A robot arm in a clinic has service openings along the outer side of its upper arm, and one cover must close them all. It lies on a flat machined seat; x runs up the arm from the shoulder axis. The seat's outline is a radius of 79 mm round x 0 that tapers to 67 mm round x 292. Six M4 threads, 8 mm deep, lie at x −38, y ±54; x 145, y ±60; and x 324, y ±46. Round x 292 a motor's leads stand up to 17 mm out of the seat. The arm swings at up to 410° a second beside staff, who also wipe it down. The cover carries no load beyond a hand's push. Yearly need: 50.

The cover is 438 mm long and 159 mm wide, with deep screw wells. An injection mould of that size doesn't pay for 50 a year, and vacuum forming can't give the wells their seats. So it is sintered in PA12, then filled and painted for wiping.

The leads set the height: 20 mm outside with a 2.5 mm wall leaves 17.5 mm inside. That is only half a millimetre over the leads, so they must be dressed flat. The upper edge has an 18 mm radius, since the arm moves beside people.

The six screw heads sink into 13 mm wells and bear on 4 mm of material, each through an M4 washer of 9 × 0.8 mm. An M4 × 10 screw then has 5.2 mm in the casting's thread. The holes are 5.5 mm, which allows 1.5 mm of error between two screws. Sintered PA12 may be 0.3% off, or 1.1 mm over the 376 mm between the furthest screws; the usual coarse hole of 4.8 mm allows only 0.8 mm, and a screw could miss its thread by 0.3 mm. The washers are needed because a screw may stand 0.75 mm off the middle of its hole, where a 7 mm head alone would have nothing left to bear on at one side. Where the wells run out through the curved skin, the thin edges are rounded by 0.6 mm so that they print and take paint.

The part in CadQuery (millimetres):

```python
"""Upper arm cover.

It is drawn from the brief's datum, and turned for the printer at the end: the seat then lies on x = 0 with the outside toward +x,
and the way up the arm runs 40 degrees off -z, toward +y.
"""

import math
import cadquery as cq

SIDES = (-1, 1)
PRINT_EDGE = 0.6  # radius of a printed edge that would otherwise run out to nothing


def sin(degrees):
    return math.sin(math.radians(degrees))


def cos(degrees):
    return math.cos(math.radians(degrees))


UPPER_ARM = 290
COVER_WALL, COVER_SEAT = 2.5, 4


def joint_cover(outer, inner, screws):
    """A shell on z = 0 with sunk seats for its screws."""
    wells = cq.Workplane("XY", origin=(0, 0, COVER_SEAT)).pushPoints(screws).circle(13 / 2).extrude(80 - COVER_SEAT)
    posts = cq.Workplane("XY").pushPoints(screws).circle(17 / 2).extrude(80)
    holes = cq.Workplane("XY").pushPoints(screws).circle(5.5 / 2).extrude(COVER_SEAT)  # wide enough for the print's error; a washer lies under each head

    def on_rim(edge):
        """Whether the edge is one where a well runs out through the outside."""
        middle = edge.Center()
        return edge.BoundingBox().zmin > COVER_SEAT + 1 and any(math.hypot(middle.x - x, middle.y - y) < 13 / 2 for x, y in screws)

    return (
        outer.cut(wells)
        .edges().filter(on_rim).fillet(PRINT_EDGE)
        .cut(inner.cut(posts))
        .cut(holes)
    )


ARM_RADII = (80, 67)
ARM_LID_SCREWS = [(x, side * y) for x, y in ((-38, 54), (145, 60), (324, 46)) for side in SIDES]
ARM_LID_HIGH = 20
ARM_FLANK = math.degrees(math.asin((ARM_RADII[0] - ARM_RADII[1]) / UPPER_ARM))


def arm_outline(inset, long=UPPER_ARM):
    low, high = (r - inset for r in ARM_RADII)
    ends = [(low * sin(ARM_FLANK), low * cos(ARM_FLANK)), (long + high * sin(ARM_FLANK), high * cos(ARM_FLANK))]
    return (
        cq.Workplane("XY")
        .moveTo(*ends[0])
        .threePointArc((-low, 0), (ends[0][0], -ends[0][1]))
        .lineTo(ends[1][0], -ends[1][1])
        .threePointArc((long + high, 0), ends[1])
        .close()
    )


def arm_cover_body(inset):
    return (
        arm_outline(inset + 0.5, UPPER_ARM / cos(7))
        .extrude(ARM_LID_HIGH - inset)
        .faces(">Z").edges().fillet(ARM_LID_HIGH - 2 - inset)
    )


def make_upper_arm_cover():
    cover = joint_cover(arm_cover_body(0), arm_cover_body(COVER_WALL), ARM_LID_SCREWS)
    # it lies across the printer's room
    return cover.rotate((0, 0, 0), (0, 0, 1), 40).rotate((0, 0, 0), (0, 1, 0), 90)


result = make_upper_arm_cover()
```
